This part joins a servo motor of about 24 kg to its machine. Measured rearward from the mounting face, the machine offers a 130 mm pilot bore, four M10 screws on a 165 circle and a 140 mm square. From the front comes a bearing unit with a 107.8 mm flange, 8 thick and level with the 3.5 mm pilot. Its 86.02 mm spigot reaches to 24, and it has eight M4 screws on a 96 circle. A 104 mm brake lies from 31 to 61, with a 96 mm moving plate behind it. At 57 the motor body begins, bored 120. Eight M5 bolts with 10 mm washers come from the front to clamp it, 72.5 mm from the axis toward each side and 41 either side of centre. Two 4 mm dowels, pressed into this part and standing out 4, clock its neighbours. Seen from the front, the bearing unit's is on the 96 circle, 22.5 degrees left of the top, and the motor body's is 72 above the axis and 30 to the right. Peak torque is 61 N m, with 1,000 N sideways 25 mm ahead of the face. Spray must stay out. Yearly need: 600.

The M10 heads need space behind the flange while the brake needs room inside it, so the shape is a flange and a plate with a waist between them. Cores form that in a sand casting, and A356 in T6 keeps it light.

The flange is 140 square and 20 thick. The waist is 28 mm long and 116 across, which leaves 4.5 mm of wall round the 107 mm brake room. Four ribs, 50 wide, rise at 20 degrees to support the 9 mm rear plate. The screw slots are 12 wide and open at the corners. Notches of 6 mm radius in the flange's edge let the M5 bolts and their washers pass; without them the washers would strike it.

The 86 mm register grips the bearing unit by 0.02 mm, which centres it on the pilot at assembly. A 119.96 mm spigot, 7 long and grooved for an O-ring, centres and seals the motor body.

The model, in build123d:

```python
"""Front shield: z runs rearward from the mounting face, and y is up."""

from math import cos, hypot, radians, sin, tan
from build123d import *

SPIGOT_PLAY = 0.04
LEAD_IN = 1
BREAK = 0.5
GROOVE_W = 2.65
GROOVE_DEPTH = 1.5
CAST_R = 3
CLEAR = {3: 3.4, 4: 4.5, 5: 5.5}
PITCH = {3: 0.5, 4: 0.7, 5: 0.8, 8: 1.25}
PIN_D, PIN_GRIP, PIN_DRILL_D, PIN_MOUTH_D = 4, 0.03, 3.8, 4.8  # ISO 2338, pressed into reamed holes
DOWEL_L, DOWEL_SUNK, DOWEL_HOLE_D = 8, 4, 4.3  # a dowel clocks each joint, so that it closes one way only
DOWEL_SEAT_DRILLED, DOWEL_HOLE_DEPTH = DOWEL_SUNK + 1, DOWEL_L - DOWEL_SUNK + BREAK
FLANGE_W, FLANGE_T, FLANGE_CORNER_D = 140, 20, 176
PILOT_D, PILOT_H = 130, 3.5
BOLT_CIRCLE, BOLT_SLOT_W = 165, 12
BODY_W = 156
HOUSING_X = 57
LOBE_R, LOBE_SIDE = 5.5, 41
LOBE_OUT = BODY_W / 2 - LOBE_R
FLANK_ANGLE, VALLEY_R = 24, 6
BORE_D = 120
SPIGOT_D, SPIGOT_L, SPIGOT_GROOVE_AT = BORE_D - SPIGOT_PLAY, 7, 2
SHIELD_DOWEL_SPOT = (-30, 72)
TIE_D = 5
PLATE_X = 48
NECK_D = 116
RIB_W, RIB_R, RIB_SLOPE = 50, 4, 20
NOTCH_R = 6
TIE_SEAT_D, TIE_SEAT_DEPTH = 11.5, 1.5
CARRIER_D = 108
CARRIER_T = 8
CARRIER_CIRCLE = 96
CARRIER_SCREWS = 8
REGISTER_D = 86
REGISTER_END_X = 24
CARRIER_DOWEL_ANGLE = 67.5
BRAKE_ROOM_D, BRAKE_ROOM_X = 107, 29
M4_THREAD, M4_DRILLED = 10, 13


def polar(radius, angle):
    return radius * cos(radians(angle)), radius * sin(radians(angle))


def turned(point, angle):
    c, s = polar(1, angle)
    return point[0] * c - point[1] * s, point[0] * s + point[1] * c


def ring_of(circle, count, start=0):
    return [polar(circle / 2, start + 360 * k / count) for k in range(count)]


TIE_SPOTS = [turned((LOBE_OUT, side * LOBE_SIDE), 90 * k) for k in range(4) for side in (-1, 1)]
CARRIER_SPOTS = ring_of(CARRIER_CIRCLE, CARRIER_SCREWS)
CARRIER_DOWEL_SPOT = polar(CARRIER_CIRCLE / 2, CARRIER_DOWEL_ANGLE)


def rounded_outline(corners):
    """A face through corners (x, y, radius)."""
    with BuildSketch() as outline:
        Polygon(*[c[:2] for c in corners], align=None)
        for radius in sorted({c[2] for c in corners} - {0}):
            fillet([v for v in outline.vertices() if any(c[2] == radius and hypot(v.X - c[0], v.Y - c[1]) < 1e-4 for c in corners)], radius)
    return outline.sketch


def half_section(points):
    """The face through (radius, z) that is revolved about z."""
    with BuildSketch(Plane.XZ) as section:
        with BuildLine():
            Polyline(*points, close=True)
        make_face()
    return section.sketch


def blind_holes(plane, spots, d, thread, drilled):
    """Tapped blind holes into the face on that plane: thread, core hole and drill point."""
    core = (d - PITCH[d]) / 2
    with BuildPart() as hole:
        revolve(half_section([(0, 0), (d / 2, 0), (d / 2, -thread), (core, -thread), (core, -drilled), (0, -drilled - core * tan(radians(20)))]), Axis.Z)
    return [plane * Pos(*spot) * hole.part for spot in spots]


def dowel_holes(plane, spots, reamed=False):
    """Blind holes into the face on that plane, with a lead-in: reamed ones hold a dowel, drilled ones go over it."""
    r, mouth = (PIN_D - PIN_GRIP if reamed else DOWEL_HOLE_D) / 2, PIN_MOUTH_D / 2
    wall = [(r, -DOWEL_SUNK), (PIN_DRILL_D / 2, -DOWEL_SUNK), (PIN_DRILL_D / 2, -DOWEL_SEAT_DRILLED)] if reamed else [(r, -DOWEL_HOLE_DEPTH)]
    with BuildPart() as hole:
        revolve(half_section([(0, 0), (mouth, 0), (r, r - mouth), *wall, (0, wall[-1][1] - wall[-1][0] * tan(radians(20)))]), Axis.Z)
    return [plane * Pos(*spot) * hole.part for spot in spots]


def flip(spots):
    """Places as seen on a plane that looks toward -z."""
    return [(x, -y) for x, y in spots]


def facing_front(z):
    """The plane at z that looks toward -z; its y is the piece's -y."""
    return Plane((0, 0, z), x_dir=(1, 0, 0), z_dir=(0, 0, -1))


def body_corners():
    """The housing's outline: four faces, each between two lobes, and four V-shaped corners."""
    edge = LOBE_SIDE + LOBE_R * tan(radians(45 - FLANK_ANGLE / 2))
    slope = tan(radians(FLANK_ANGLE))
    valley = (edge + slope * BODY_W / 2) / (1 + slope)
    quarter = [(BODY_W / 2, edge, LOBE_R), (valley, valley, VALLEY_R), (edge, BODY_W / 2, LOBE_R)]
    return [(*turned(c, 90 * k), c[2]) for k in range(4) for c in quarter]


def flange_outline():
    with BuildSketch() as outline:
        Rectangle(FLANGE_W, FLANGE_W)
        Circle(FLANGE_CORNER_D / 2, mode=Mode.INTERSECT)
        with PolarLocations(BOLT_CIRCLE / 2 + BOLT_SLOT_W, 4, 45):
            SlotCenterToCenter(2 * BOLT_SLOT_W, BOLT_SLOT_W, mode=Mode.SUBTRACT)
        with Locations(*TIE_SPOTS):
            Circle(NOTCH_R, mode=Mode.SUBTRACT)
    return outline.sketch


def spigot_section(way):
    """A shield's spigot with its O-ring groove, as (radius, z) from the joint face to the tip."""
    r = SPIGOT_D / 2
    floor, far = BORE_D / 2 - GROOVE_DEPTH, SPIGOT_GROOVE_AT + GROOVE_W
    points = [(r, 0), (r, SPIGOT_GROOVE_AT), (floor, SPIGOT_GROOVE_AT), (floor, far), (r, far), (r, SPIGOT_L - BREAK), (r - BREAK, SPIGOT_L)]
    return [(radius, way * z) for radius, z in points]


def front_waist(plate_d):
    length = PLATE_X - FLANGE_T
    rise = length * tan(radians(RIB_SLOPE))
    with BuildPart() as waist:
        with BuildSketch(Plane.XY.offset(FLANGE_T)):
            Circle(NECK_D / 2)
        extrude(amount=length)
        for k in range(4):
            with BuildSketch(Plane.XY.offset(FLANGE_T)):
                with PolarLocations(BODY_W / 2 - rise - RIB_W / 2, 1, 90 * k):
                    RectangleRounded(RIB_W, RIB_W, RIB_R)
            extrude(amount=hypot(length, rise), dir=(*polar(rise, 90 * k), length))
        fillet([e for e in waist.edges().filter_by(Axis.Z) if abs(hypot(e.center().X, e.center().Y) - NECK_D / 2) < 0.01], RIB_R)
        for z, amount in ((FLANGE_T, -FLANGE_T), (PLATE_X, HOUSING_X - PLATE_X)):
            with BuildSketch(Plane.XY.offset(z)):
                Circle(plate_d / 2)
            extrude(amount=amount)
        roots = [e for z in (FLANGE_T, PLATE_X) for e in waist.edges().filter_by_position(Axis.Z, z - 0.01, z + 0.01)]
        fillet([e for e in roots if hypot((e @ 0).X, (e @ 0).Y) < plate_d / 2 - 1], CAST_R)
    return waist.part


def brake_room():
    """The bored room behind the register, as (radius, z)."""
    r, tip = BRAKE_ROOM_D / 2, HOUSING_X + SPIGOT_L
    return [(REGISTER_D / 2, REGISTER_END_X), (r, BRAKE_ROOM_X), (r, tip - LEAD_IN), (r + LEAD_IN, tip)]


blank_d, floor, tip = 200, CARRIER_T - PILOT_H, HOUSING_X + SPIGOT_L
with BuildPart() as shield:
    add(front_waist(blank_d))
    for outline, z, amount in ((flange_outline(), 0, FLANGE_T + CAST_R), (rounded_outline(body_corners()), PLATE_X - CAST_R, HOUSING_X)):
        with BuildSketch(Plane.XY.offset(z)):
            Circle(blank_d)
            add(outline, mode=Mode.SUBTRACT)
        extrude(amount=amount, mode=Mode.SUBTRACT)
    # Pilot 130 j6, and the spigot that centres the housing
    revolve(half_section([(0, 0), (0, -PILOT_H), (PILOT_D / 2 - LEAD_IN, -PILOT_H), (PILOT_D / 2, LEAD_IN - PILOT_H), (PILOT_D / 2, 0)]), Axis.Z)
    revolve(half_section([(0, HOUSING_X), *[(r, HOUSING_X + z) for r, z in spigot_section(1)], (0, tip)]), Axis.Z)
    # Recess and register for the bearing carrier
    mouth = REGISTER_D / 2 + LEAD_IN * tan(radians(30))
    revolve(half_section([(0, -PILOT_H), (CARRIER_D / 2 + BREAK, -PILOT_H), (CARRIER_D / 2, BREAK - PILOT_H), (CARRIER_D / 2, floor), (mouth, floor),
                          (REGISTER_D / 2, floor + LEAD_IN), *brake_room(), (0, tip)]), Axis.Z, mode=Mode.SUBTRACT)
    add(blind_holes(facing_front(floor), CARRIER_SPOTS, 4, M4_THREAD, M4_DRILLED), mode=Mode.SUBTRACT)
    add(dowel_holes(facing_front(floor), flip([CARRIER_DOWEL_SPOT]), True) + dowel_holes(Plane.XY.offset(HOUSING_X), [SHIELD_DOWEL_SPOT], True), mode=Mode.SUBTRACT)
    # Tie bolt holes, with spot faces
    for d, depth in ((TIE_SEAT_D, TIE_SEAT_DEPTH), (CLEAR[TIE_D], HOUSING_X - PLATE_X)):
        with BuildSketch(Plane.XY.offset(PLATE_X)):
            with Locations(*TIE_SPOTS):
                Circle(d / 2)
        extrude(amount=depth, mode=Mode.SUBTRACT)

result = shield.part
```
